Twelve small bearings go into each prosthetic hand, two at every powered joint; that's 2,400 a year. Each sits in an aluminium cheek 3 mm thick. Measured inward from the cheek's outer face, there's a 7.1 mm counterbore to 0.8 mm, then a 5 mm hole right through. The shaft is a hardened 3 mm dowel, 0.01 mm over size, that turns with the moving link and may end up to 0.8 mm inside the outer face. The link's flat side comes at 3.1 mm and must not rub on the aluminium. Worst radial load is 350 N on each bearing, mostly standing still, with slow swings of up to 90°. Nothing may stand out of the cheek's outer face. Sweat reaches it, and grease comes only at service.

350 N standing still would dent the balls of any bearing that fits a 5 mm hole, so this is a plain bush. Phosphor bronze takes the load with little grease: over 3 mm of pin and the 2.25 mm of length that the dowel always fills, it is 52 MPa.

A 7 mm flange, 0.8 mm thick, fills the counterbore flush and stops the bush from being pushed through. The barrel is 2.25 mm long, so its inner end stands 0.05 mm out of the cheek. The link then runs on bronze, with 0.05 mm of play left.

The barrel is 5.03 mm across for a press fit, with a lead-in at its end. Pressing closes the bore by nearly as much, so it is made 3.07 mm to stay free on the dowel. All of it is round, so it is turned from bar.

The part in FreeCAD (millimetres):

```python
"""Pivot bush. Its flange stands on z = 0, the counterbore's floor, 0.8 mm inside the cheek's outer face; Z points out of the cheek.
Its inner end stands a little out of the cheek, for the link's ear to run on."""

import FreeCAD as App
import Part
from FreeCAD import Vector

LEAD = 0.3  # lead-in chamfer
BUSH_PRESS, PIN_PLAY = 0.03, 0.07  # holes that turn on dowels; a bush's bore closes by nearly its interference
PIVOT_D = 3
EAR_HALF = 3.25
HOUSING_HALF = 6.35
END_PLAY = 0.05
BEARING_D, FLANGE_D, FLANGE_T = 5, 7, 0.8  # plain bushes: 350 N on each would dent a ball bearing of this size
BEARING_LENGTH = HOUSING_HALF - FLANGE_T - EAR_HALF - END_PLAY


def make_round(profile):
    """A piece that is turned and nothing else."""
    points = [Vector(r, 0, z) for r, z in profile]
    face = Part.Face(Part.makePolygon(points + points[:1]))
    return face.revolve(Vector(0, 0, 0), Vector(0, 0, 1), 360)


pin_d = PIVOT_D
seat_d = BEARING_D
length = BEARING_LENGTH
flange_d = FLANGE_D
flange_t = FLANGE_T

inside, outside = (pin_d + PIN_PLAY) / 2, (seat_d + BUSH_PRESS) / 2

result = make_round([(inside, -length), (outside - 0.15, -length), (outside, LEAD - length), (outside, 0), (flange_d / 2, 0), (flange_d / 2, flange_t), (inside, flange_t)])
Part.show(result)
```
